A pipe robot's tail folds upward on a hinge, so that the robot fits into a manhole. Design the fixed half of that hinge. Datum: the hull's flat rear face; heights are above the ground under the wheels.

- Hull face: 84 wide, up to 95 high. M5 threads at ±16, height 36, and ±34, height 68.
- Hinge axis: 50 behind the face, height 88. One 12 mm pin is pressed in from each side.
- Tail's prongs: each 12.8 thick, 51.6 over both, down to height 36, reaching forward to 38 behind the face. They must rest on a stop when straight.
- The tail's cross plate starts 38 behind the hinge and swings up 90° about it.
- A cable gland, 15 across flats, sits on the hull at height 82, centre.
- Two M6 threads in the fork's top, at ±34 and 16 behind the face, closed by countersunk plug screws.
- Tether pull: 1,000 N rearward through the hinge.
- Wet; 60 robots a year.

The fork is a 6061 block as wide as the hull, milled from the side for its outline and bores, then from the end for the gap and from above for the two M6 threads. The gap is 52 wide, which gives the prongs 0.2 a side and leaves the gland free for a spanner.

Each cheek is 16 thick. At 500 N a pin presses on it with 500 / (12 × 16) = 2.6 MPa on average. But the pin is held at one end only, and its prong pulls 14.6 from the cheek's middle, which adds 6 × 500 × 14.6 / (12 × 16²) = 14 MPa at the cheek's inner edge. The 17 MPa there is still little for 6061, so the length serves the press fit more than strength. A floor joins the cheeks up to height 46, and its end face, 38 behind the hull, is the tail's stop.

The pull acts above all four screws and tips the fork about its lower edge, at height 25: 1,000 N × 63 mm = 63 N·m. The upper screws carry about 690 N each, or 48 MPa in an M5.

The upper rear corner has a radius of 35. It stays within 36.4 of the hinge, so the swinging cross plate clears it by 1.6.

The part in CadQuery (millimetres):

```python
"""Tail fork. y runs rearward, with the hull's rear face at y = 362; z is the height above the ground."""

import cadquery as cq

TAP_DRILL = {2: 1.6, 2.5: 2.05, 3: 2.5, 4: 3.3, 5: 4.2, 6: 5, 10: 9, 14: 12}
CLEAR = {2: 2.4, 2.5: 2.9, 3: 3.4, 4: 4.5, 5: 5.5, 6: 6.6}
CAP_HEAD = {2: 3.8, 2.5: 4.5, 3: 5.5, 4: 7, 5: 8.5, 6: 10}
TUB_X = 42
TUB_REAR = 362
FOLD_Y = 412
FOLD_Z = 88
FORK_X = 26
STOP_Y = 400
FORK_SCREWS, FORK_SEAT = [(-16, 36), (16, 36), (-34, 68), (34, 68)], 391
FORK_TOP, FORK_PLUGS = FOLD_Z + 36, [(-34, 378), (34, 378)]


def tap(m, depth):
    """A countersunk blind thread down from the origin, drilled two pitches deeper."""
    drill = TAP_DRILL[m]
    bottom = depth + 2 * (m - drill)
    sink = 0.62 * m
    return (
        cq.Workplane("XZ")
        .polyline([
            (0, 0),
            (2.24 * m / 2, 0),
            (m / 2, -sink),
            (m / 2, -depth),
            (drill / 2, -depth),
            (drill / 2, -bottom),
            (0, -bottom - 0.3 * drill),
        ])
        .close()
        .revolve(360, (0, 0), (0, 1))
    )


side = [(TUB_REAR, 25), (STOP_Y + 8, 25), (FOLD_Y + 36, 62), (FOLD_Y + 36, FORK_TOP), (TUB_REAR, FORK_TOP)]
fork = (
    cq.Workplane("YZ")
    .polyline(side)
    .close()
    .extrude(TUB_X, both=True)
    .edges("|X and >Z and >Y")
    .fillet(35)
    .edges("|X and >Z and <Y")
    .fillet(4)
)

window = (
    cq.Workplane("XY", origin=(0, TUB_REAR, 46))
    .box(2 * FORK_X, 100, 200 - 46, centered=(True, False, False))
    .edges("|Y")
    .fillet(9.5)
)
fork = fork.cut(window)

# the tail's prongs rest on this face
fork = fork.cut(
    cq.Workplane("XY", origin=(0, STOP_Y, 0))
    .box(2 * FORK_X, 500 - STOP_Y, 200, centered=(True, False, False))
)

# Holes for cap screws whose heads bear at FORK_SEAT
seat = cq.Workplane("XZ", origin=(0, FORK_SEAT, 0)).pushPoints(FORK_SCREWS)
fork = fork.cut(seat.circle(CLEAR[5] / 2).extrude(FORK_SEAT - TUB_REAR))
fork = fork.cut(seat.circle((CAP_HEAD[5] + 1) / 2).extrude(-70))

fork = fork.cut(
    cq.Workplane("YZ")
    .center(FOLD_Y, FOLD_Z)
    .circle(12 / 2)
    .extrude(TUB_X, both=True)
)

for x, y in FORK_PLUGS:
    fork = fork.cut(tap(6, 10).translate((x, y, FORK_TOP)))

result = fork
```
